- **Job:** close one end of a horizontal tank that holds sea water to trim a submersible.
- **Datum:** the tank's axis, at the plane where the head meets the shell.
- **Shell:** 380 mm outside, 360 mm inside, plain steel. Its end is already bevelled for a weld from outside.
- **Pipe boss:** on the axis at the outer end, with a shank 39.6 mm across and 16 mm long under a 60 mm collar. It is welded in.
- **Load:** 6.03 MPa from outside with the tank nearly empty; up to 1.2 MPa from inside.
- **Environment:** sea water on both faces.
- **Quantity:** 1 a year.

Outside pressure settles the shape. A flat disc with a clamped edge would need about 35 mm of steel to stay near 120 MPa: 180 × √(0.75 × 6.03 / 120). A hemisphere carries the same pressure as plain compression.

With a 190 mm outside radius and a 10 mm wall, the stress is 6.03 × 190 / (2 × 10) = 57 MPa. The wall also matches the shell, so the weld has no step.

The head is S355, which welds directly to the steel shell. It is spun from a round blank, since one head a year can't justify a press die. Its rim stays square because the shell carries the bevel. A 40 mm hole at the crown takes the boss with 0.2 mm of gap all round. The outside is painted and the inside lined against sea water.

CAD program (build123d, mm):

```python
"""Trim head."""

from math import copysign, hypot, sqrt
from build123d import *

TRIM_R = 190
TRIM_WALL = 10


def leg(r, other):
    """The second leg of a right triangle."""
    return sqrt(r * r - other * other)


def arc_centre(a, b, r):
    """The centre of the short arc from a to b; it runs anticlockwise if r is positive."""
    chord = hypot(b[0] - a[0], b[1] - a[1])
    off = copysign(sqrt(max(r * r - chord * chord / 4, 0)), r) / chord
    return (a[0] + b[0]) / 2 - (b[1] - a[1]) * off, (a[1] + b[1]) / 2 + (b[0] - a[0]) * off


def region(points):
    """The face inside a run of points; a third number is the radius of the arc that arrives at a point."""
    edges = []
    for a, b in zip(points, [*points[1:], points[0]]):
        if len(b) > 2:
            centre, way = Vector(arc_centre(a, b, b[2])), Vector(b[1] - a[1], a[0] - b[0]).normalized()
            edges.append(Edge.make_three_point_arc(a[:2], centre + way * b[2], b[:2]))
        elif hypot(b[0] - a[0], b[1] - a[1]) > 1e-6:
            edges.append(Edge.make_line(a[:2], b[:2]))
    face = Face(Wire(edges))
    return face if face.normal_at().Z > 0 else -face


def revolved(points):
    with BuildPart() as part:
        with BuildSketch(Plane.XZ):
            add(region(points))
        revolve()
    return part.part


inner = TRIM_R - TRIM_WALL

result = revolved([(inner, 0, -inner), (TRIM_R, 0), (20, leg(TRIM_R, 20), TRIM_R), (20, leg(inner, 20))])
```
